- Holds up the top run of a steel track chain. Positions w are from the track's middle, toward the machine's middle.
- The chain's two rails lie 18 to 45 mm either side of the middle and may run 36 to 40 mm above the roller's axis.
- The axis is 25 mm above the frame's top, in a notch 72 mm wide.
- Turns on a fixed shaft, held at one end by a block whose face is at w = 55.
- Two 6205 bearings (52 mm outside, 15 wide): w = −35 to −20 and 16 to 31.
- Shaft seal, 52 mm outside: w = 35 to 42. Ahead of it, a 51 mm shield on the shaft starts at w = 44.
- The far end is closed by a pressed-in cap, 5 mm thick. Oil inside.
- Load: about 1 kN, with knocks. Mud. 200 a year.

With only 1 kN to carry, wear on the tread matters more than strength. C45 is enough, as it can be induction hardened where the rails run.

The shell is a plain cylinder, 76 mm across. In the 72 mm notch it clears the frame's top edge by nearly 6 mm on each side. It runs from w = −46 to 52, so both rails lie on it and 3 mm remain to the block.

Inside, one bore of nearly 52 mm runs in from each end to a 46 mm waist. The waist's two shoulders stop the bearings, each pressed in from its own side. The same bores take the cap and the seal, so no further diameters are needed, and both seats can be ground in line.

At the open end the bore reaches out over the 51 mm shield with a gap of 0.5 mm. This narrow ring keeps coarse mud from the seal. The wall under the tread is 12 mm thick.

CAD program (CadQuery, mm):

```python
"""Carrier roller."""

import cadquery as cq

BALL_PRESS = 0.015
CARRIER_D, CARRIER_W0, CARRIER_W1, CARRIER_WAIST_D = 76, -46, 52, 46
BALL_D = 52
BALL_W = 15
BALL_WS = (-35, 16)

BALL_SEAT_D = BALL_D - BALL_PRESS

roller = (
    cq.Workplane("XY", origin=(0, 0, CARRIER_W0))
    .circle(CARRIER_D / 2)
    .extrude(CARRIER_W1 - CARRIER_W0)
    .edges("%CIRCLE")
    .chamfer(2)
    .faces(">Z")
    .workplane()
    .cboreHole(CARRIER_WAIST_D, BALL_SEAT_D, CARRIER_W1 - BALL_WS[1])
    .faces("<Z")
    .workplane()
    .hole(BALL_SEAT_D, BALL_WS[0] + BALL_W - CARRIER_W0)
    .faces("<Z or >Z")
    .edges(cq.selectors.RadiusNthSelector(0))
    .chamfer(0.8)
)

result = roller
```
